The robot's face needs a clear front that hides what is behind it. A depth camera looks out 158 mm above the head's nodding axis, and a lit display sits centred at 92 mm. Both must work through this part.

It closes an opening in an egg-shaped head shell, 310 mm high and about 210 mm wide, and should continue the shell's outer surface. The shell has a rebate 2.1 mm deep, shallowing to 1.8 mm at the chin, with a ledge 6.3 mm wide as seen from the front. The rebate's edge follows a shield outline from 13 mm below the axis to 186 mm above it, and up to 97 mm to each side.

Guests may knock or wipe it. Indoor use, 40 a year.

The part is curved both ways, must be clear for a camera and must survive knocks. Acrylic would be clear enough but breaks into sharp pieces; polycarbonate does not. A dark tint hides the camera and the unlit display. Bare polycarbonate scratches when it is wiped, though, and scratches would haze the camera's view. So the outside gets a clear hard coat, about 0.01 mm thick, which leaves it flush. It is sprayed on after forming and trimming, since an ordinary hard coat on the flat sheet would crack as the sheet stretches. The back is masked and stays bare, because glue holds poorly on such a coat.

Injection moulding a clear part of this size needs a costly polished mould, too much for 40 a year. Instead, tinted sheet is formed hot over one simple tool and trimmed to the outline.

Both faces follow the head's egg, 2 mm apart in front of the camera and 1.7 mm at the chin, so the camera looks through nearly parallel surfaces. The rebate shallows in the same way, which leaves 0.1 mm for the bond and brings the outside flush.

The sheet thins as it stretches over the tool. The window's surface is about 1.4 times its front view, so 2 mm sheet would end near 1.4 mm on average. It must start at 3 mm, which ends near 2.1 mm on average: thicker down the middle, which touches the tool first, and thinner at the steep sides. Where the rim comes out thicker than drawn, its back is dressed down until it sits flush; where it comes out thinner, it is set flush on a thicker bed of gap-filling adhesive.

Seen from the front, the outline stays 1.5 mm inside the rebate's edge all round. This makes a groove that hides small trimming errors, and still leaves 4.8 mm of ledge to glue on. The groove looks even only from the front: measured over the curved surface, it opens from 1.6 mm at top and chin to about 5 mm at the sides.

CAD program (CadQuery, mm):

```python
"""Visor window; its outside is hard-coated after forming and trimming, its back stays bare for the glue."""

import math
import cadquery as cq

SEAM = 0.6
HEAD_Z, HEAD_HALF = 105, 155
HEAD_WIDE, HEAD_DEEP, HEAD_LEAN = (99, 44), (123, 32, 15), (-12, 33, 0, 0, -29)
VISOR = [(0, 186), (62, 182), (87, 169), (97, 136), (89, 92), (64, 41), (33, 2), (0, -13)]
VISOR_T = 2
VISOR_GROOVE = 1.5


def head_body(less=0):
    """An egg that leans back, with the chin forward."""
    series = lambda terms, c: sum(term * c ** k for k, term in enumerate(terms))
    sections = []
    for k in range(21):
        turn = math.radians(2 + 176 * k / 20)
        c, s = -math.cos(turn), math.sin(turn)
        sections.append(
            cq.Wire.makeEllipse(
                (series(HEAD_DEEP, c) - less) * s,
                (series(HEAD_WIDE, c) - less) * s,
                cq.Vector(0, series(HEAD_LEAN, c), HEAD_Z + (HEAD_HALF - less) * c),
                cq.Vector(0, 0, 1),
                cq.Vector(0, 1, 0),
            )
        )
    return cq.Workplane(obj=cq.Solid.makeLoft(sections))


def visor_room(more=0):
    """The shield outline of the visor, drawn out forward from the middle of the head."""
    line = [cq.Vector(x, z) for x, z in VISOR] + [cq.Vector(-x, z) for x, z in VISOR[-2:0:-1]]
    ways = [(line[(k + 1) % len(line)] - line[k - 1]).normalized() for k in range(len(line))]
    points = [(p.x - way.y * more, p.y + way.x * more) for p, way in zip(line, ways)]
    return (
        cq.Workplane("XZ")
        .workplane(offset=22)
        .spline(points, periodic=True, makeWire=True)
        .extrude(150)
    )


result = (
    head_body()
    .intersect(visor_room(SEAM / 2 - VISOR_GROOVE))
    .cut(head_body(VISOR_T))
)
```
